A technician tightens a vacuum flange clamp with this part, first by finger and then with a spanner at up to 2 N m, which makes 2 kN of tension. It runs on an M5 x 0.8 bolt and presses on a loose washer, and the two must stay together when the clamp is opened.

Measured from the face where they meet, the washer's head is 9.3 mm across and 1.3 mm thick. Behind it lie a groove 8.2 mm in diameter and 1.1 mm wide, then a 9.5 mm foot. The bolt reaches up to 27 mm the other way. The clamp body surrounds the nut with a 10.8 mm pocket and extends alongside for 23.8 mm, where no spanner fits; nothing may stand beyond 35 mm. Thread and bearing face run in PFPE vacuum grease. Expect room air, alcohol and 150 °C bakes. Quantity: 1,500 yearly.

The spanner has to work beyond the clamp body, so the nut is a 10.5 mm barrel with its hexagon starting 25.5 mm from the bearing face, 1.7 mm clear of the body. The barrel runs in the pocket with 0.15 mm a side and gives the fingers a grip.

The hexagon is 11 mm across flats. Its corners are cut to 12 mm, so the part comes from 12 mm round bar. Only the first 12 mm is threaded, 2.4 diameters. Behind that a 5.5 mm bore clears the bolt, which avoids tapping all 35 mm, and being open right through, it lets washing baths drain.

A thin skirt, 2.2 mm long with a 0.5 mm wall, reaches over the washer's head. Its last 0.8 mm is rolled in to 8.5 mm, which holds the 9.3 mm head but leaves the 8.2 mm groove free to turn. Stainless 304 is ductile enough for the rolling and needs no coating.

The model, in build123d:

```python
"""Sleeve nut."""

from math import radians, tan
from build123d import *

THREAD_D = 5
NUT_L = 35  # from the face that bears on the washer
BARREL_D = 10.5
HEX_AF = 11
HEX_CORNER_D = 12
HEX_L = 9.5
HEX_CHAMFER_ANGLE = 45
NUT_CHAMFER = 0.4
NUT_BORE_D = 5.5
NUT_THREAD_L = 12
SKIRT_BORE = 9.5
SKIRT_L = 2.2
ROLL_L = 0.8
ROLL_IN = 0.5
roll_in = ROLL_IN

barrel, corner, skirt = BARREL_D / 2, HEX_CORNER_D / 2, SKIRT_BORE / 2
neck = NUT_L - HEX_L
rise = (corner - barrel) * tan(radians(HEX_CHAMFER_ANGLE))
with BuildPart() as nut:
    with BuildSketch(Plane.XZ):
        Polygon((0, 0), (skirt, 0), (skirt, ROLL_L - SKIRT_L), (skirt - roll_in, -SKIRT_L),
                (barrel - roll_in, -SKIRT_L), (barrel, ROLL_L - SKIRT_L), (barrel, neck), (corner, neck + rise),
                (corner, NUT_L - rise), (barrel, NUT_L), (0, NUT_L), align=None)
    revolve(axis=Axis.Z)
    with BuildSketch():
        RegularPolygon(HEX_AF / 2, 6, major_radius=False)
    extrude(amount=NUT_L, both=True, mode=Mode.INTERSECT)
    with Locations(Plane.YX):
        CounterSinkHole(THREAD_D / 2, THREAD_D / 2 + NUT_CHAMFER, NUT_L, 90)
    with Locations((0, 0, NUT_L)):
        CounterSinkHole(NUT_BORE_D / 2, NUT_BORE_D / 2 + NUT_CHAMFER, NUT_L - NUT_THREAD_L, 90)

result = nut.part
```
